This is the outer of two plates that frame a rubber track. Points are (y, z): rearward from the machine's middle, up from the ground.

Through it pass 56 mm housings for wheels at y -245, -17, 211 and 439, z 100, and a sprocket at (355, 388), and 40 mm square stubs with 4 mm corners at y -60 and 330, z 252. Its inner face holds a 50 mm tensioner guide, centred from (-397, 120) to (-279, 141), and a 96 mm high anchor at (-138, 166). A spanner must reach the M16 nuts and head beside it from outside.

Stay behind y -370 and inside the guide horns' path: 57 mm round the idler (-510, 100) and last wheel, 83 round the sprocket.

On side slopes a wheel puts 0.9 kN on the plate and a stub 5, in its plane. Mud and stones. 600 a year.

The loads lie in the plate's own plane and are small: 5 kN on a 40 mm stub in 4 mm plate is 31 MPa. So 4 mm S235 is enough, and it welds easily.

Laser cutting puts all seven openings in one set-up, which keeps the axles in line. Each is 0.3 mm larger than what goes through it, so that the frame slips together before welding.

The outline is a string round the outer features. It passes 42 mm from the last axle and 62 mm from the sprocket's centre, so the horns clear it by 15 and 21 mm. The lower edge, at z 58, also clears them by 15.

The front window, from y -160 to -62, opens onto the tension screw's nuts and head. The anchor reaches past it above and below and is welded there. Three more windows take out about 0.4 kg. Powder coating follows welding.

CAD program (FreeCAD, mm):

```python
"""Outer track plate."""

import math
import FreeCAD as App
import Part
from FreeCAD import Vector

PLATE = 4
SLIP = 0.3  # play of a cut hole round what is welded into it
TUBE = 40
TUBE_R = 4
LUG_H = 13
CARCASS = 12
WHEEL_R = 75
AXLE_Z = LUG_H + CARCASS + WHEEL_R
IDLER_Y, WHEEL_Y, WHEEL_PITCH = -510, -245, 228
AXLES_Y = (IDLER_Y, *(WHEEL_Y + k * WHEEL_PITCH for k in range(4)))
SPROCKET_Y = 355
SPROCKET_Z = 388
PLATE_NOSE = -345
PLATE_NOSE_Z = 186
PLATE_LOW = 58
PLATE_CROWN = 62
PLATE_WINDOWS = (((70, 236), (258, 236), (258, 298)), ((285, 135), (355, 135), (372, 180), (268, 180)), ((73, 148), (151, 148), (168, 184), (56, 184)), ((-160, 132), (-92, 132), (-62, 200), (-160, 186)))
STUBS_Y, STUB_Z = (-60, 330), 252
HUB_D = 56


def polar(r, degrees, about=(0, 0)):
    return Vector(0, about[0] + r * math.cos(math.radians(degrees)), about[1] + r * math.sin(math.radians(degrees)))


def tangents(discs):
    """For discs (u, v, radius) in anticlockwise order: the angle of the outward normal of the tangent from each to the next."""
    return [math.degrees(math.atan2(b[1] - a[1], b[0] - a[0]) - math.acos((a[2] - b[2]) / math.dist(a[:2], b[:2]))) for a, b in zip(discs, discs[1:] + discs[:1])]


def wrap(discs):
    """The face inside a string drawn round the discs. Radius 0 is a sharp corner; a negative radius is a hollow one."""
    normals, edges = tangents(discs), []
    for k, (a, b) in enumerate(zip(discs, discs[1:] + discs[:1])):
        turn = (normals[k] - normals[k - 1]) % 360 - (360 if a[2] < 0 else 0)
        if a[2]:
            edges.append(Part.Arc(*(polar(a[2], normals[k] - turn * f, a) for f in (1, 0.5, 0))).toShape())
        edges.append(Part.LineSegment(polar(a[2], normals[k], a), polar(b[2], normals[k], b)).toShape())
    return Part.Face(Part.Wire(edges))


def rounded(points, radius):
    """A cutter through the plate: a polygon with a radius at each corner."""
    corners = [Vector(-PLATE, y, z) for y, z in points]
    prism = Part.Face(Part.makePolygon(corners + corners[:1])).extrude(Vector(2 * PLATE, 0, 0))
    return prism.makeFillet(radius, [e for e in prism.Edges if e.BoundBox.XLength > PLATE])


profile = wrap([(PLATE_NOSE + 5, PLATE_LOW + 5, 5), (AXLES_Y[-1], AXLE_Z, AXLE_Z - PLATE_LOW), (SPROCKET_Y, SPROCKET_Z, PLATE_CROWN), (PLATE_NOSE + 5, PLATE_NOSE_Z - 3, 5)])
plate = profile.translated(Vector(-PLATE / 2, 0, 0)).extrude(Vector(PLATE, 0, 0))

cutters = [rounded(window, 2) for window in PLATE_WINDOWS]
half = (TUBE + SLIP) / 2
for y in STUBS_Y:
    cutters.append(rounded([(y - half, STUB_Z - half), (y + half, STUB_Z - half), (y + half, STUB_Z + half), (y - half, STUB_Z + half)], TUBE_R))
for y, z in [(y, AXLE_Z) for y in AXLES_Y[1:]] + [(SPROCKET_Y, SPROCKET_Z)]:
    cutters.append(Part.makeCylinder((HUB_D + SLIP) / 2, 2 * PLATE, Vector(-PLATE, y, z), Vector(1, 0, 0)))

result = plate.cut(cutters)
Part.show(result)
```
